Where cables leave a robot's castings, something has to carry the conduit's elbow fitting clear of the wall. Each robot has two such places, so we need 600 a year.

Take the wall's milled face as datum; it is 62 mm across. The wall is at least 6 mm thick and has a 34 mm H7 hole. The fitting has to seat 45 mm out from the face. It screws in with a male M32 × 1.5 thread, 12 mm long, and its hexagon is 46 mm across flats.

A plastic liner, 30.3 mm across with a 28.3 mm nose, drops in from the outer end and must not fall through into the casting. The only load is the conduit's tug as the arm moves. The outside is hit by water jets.

Everything here is round, so I turn it from stainless steel 303, which needs no paint in the wet, and drill the flange in a jig.

A 3 mm spigot centres it in the 34 mm hole. The flange is 60 mm across and 3 mm thick, with six M3 clearance holes on a 53 mm circle. An M3 cap head is 5.5 mm across, so it clears the 46 mm neck by 0.75 mm. The flange has no groove for a seal, so it must be set in liquid gasket, and its screws in threadlocker, to keep the water jets out of the casting.

The neck matches the fitting's hexagon and runs out to 45 mm. Its M32 × 1.5 thread is 14 mm deep for the fitting's 12 mm, and 7 mm of wall remains around it. Below the thread the bore is 30.5 mm. At the spigot it narrows to 28.5 mm, and this lip stops the liner's shoulder while the nose passes.

The part in OpenSCAD (millimetres):

```openscad
// Conduit boss.

$fn = 96;

eps = 0.01;

LEAD = 0.5;
PLAY = 0.03;  // of a pilot in its H7 seat
CLEAR = 3.4;  // M3

BOSS_FLANGE = 60;
BOSS_T = 3;
BOSS_NECK = 46;
BOSS_H = 45;
BOSS_PILOT = 34;
BOSS_PCD = 53;
BOSS_SCREWS = 6;
BOSS_WAY = 30.5;
BOSS_LIP = 28.5;
BOSS_SPIGOT = 3;
BOSS_THREAD = 14;
BOSS_EDGE = 0.3;

// Bores down from z = 0.
module bore(d, depth) {
    translate([0, 0, -depth])
        cylinder(d = d, h = depth + eps);
}

// (radius, height) corners
CONDUIT_BOSS = [
    [BOSS_LIP / 2, -BOSS_SPIGOT],
    [BOSS_PILOT / 2 - PLAY - LEAD, -BOSS_SPIGOT],
    [BOSS_PILOT / 2 - PLAY, -BOSS_SPIGOT + LEAD],
    [BOSS_PILOT / 2 - PLAY, 0],
    [BOSS_FLANGE / 2, 0],
    [BOSS_FLANGE / 2, BOSS_T - BOSS_EDGE],
    [BOSS_FLANGE / 2 - BOSS_EDGE, BOSS_T],
    [BOSS_NECK / 2, BOSS_T],
    [BOSS_NECK / 2, BOSS_H - LEAD],
    [BOSS_NECK / 2 - LEAD, BOSS_H],
    [BOSS_WAY / 2, BOSS_H],
    [BOSS_WAY / 2, 0],
    [BOSS_LIP / 2, 0]
];

difference() {
    rotate_extrude()
        polygon(CONDUIT_BOSS);

    // M32 x 1.5 conduit entry
    translate([0, 0, BOSS_H])
        bore(32, BOSS_THREAD);

    for (k = [0 : BOSS_SCREWS - 1])
        rotate([0, 0, 360 * k / BOSS_SCREWS])
            translate([BOSS_PCD / 2, 0, BOSS_T])
                bore(CLEAR, BOSS_T + eps);
}
```
